At the bottom of a lifting mast something must close the channel, catch the descending trolley and carry two skids. The mast is a steel channel 228 wide, with its lips at y = 1.9, its closed face at y = 150 and outside corners of radius 6; x = 0 is its middle, and its lower end is 55 above the floor. The trolley's 30 mm rubber buffer lands at (0, 40) with 690 N, or 2.3 kN if a limit sensor fails and the lift stalls. Skids 30 high, held by M8 screws from below, belong at (±70, 28) and must stay clear of the floor. Dust and film scraps fall down inside. 150 a year.

A flat plate under the channel does all three jobs. I cut it by laser from 6.35 mm S235 to the mast's own outline, 228 x 148 with 6 mm corners, and weld it on. With 30 mm skids beneath, 18.6 mm remain to the floor.

Scraps leave through a window of 158 x 50. It lies behind the buffer, from y = 75 to 125, so a strip 73 wide remains where the trolley lands. In a normal landing that strip sees 690 x 222 / 4 = 38 N m, so 78 MPa even if its ends hinge. A stalled lift gives about 130 MPa with firm ends and 260 with hinged ones. That could leave a dent, and I accept it because a sensor must fail first.

The skids' M8 threads are tapped straight into the plate.

The model, in OpenSCAD:

```openscad
// Mast foot.

$fn = 96;

eps = 0.01;

GA14 = 1.9;
PL6 = 6.35;
REAR_Y = 150;
MAST_X = 114;
SKIDS = [for (x = [-70, 70]) [x, 28]];
CHAIN_Y = 95;

// Holes that start at the spots.
module drill(d, depth, spots) {
    for (spot = spots)
        translate([spot[0], spot[1], -eps])
            cylinder(d = d, h = depth + 2 * eps);
}

module window(w, h, r) {
    offset(r = r)
        square([w - 2 * r, h - 2 * r], center = true);
}

module foot() {
    difference() {
        translate([0, (REAR_Y + GA14) / 2, 0])
            linear_extrude(height = PL6)
                window(2 * MAST_X, REAR_Y - GA14, 6);

        // dirt falls through
        translate([0, CHAIN_Y + 5, -eps])
            linear_extrude(height = PL6 + 2 * eps)
                window(2 * MAST_X - 70, 50, 10);

        drill(8, PL6, SKIDS);
    }
}

foot();
```
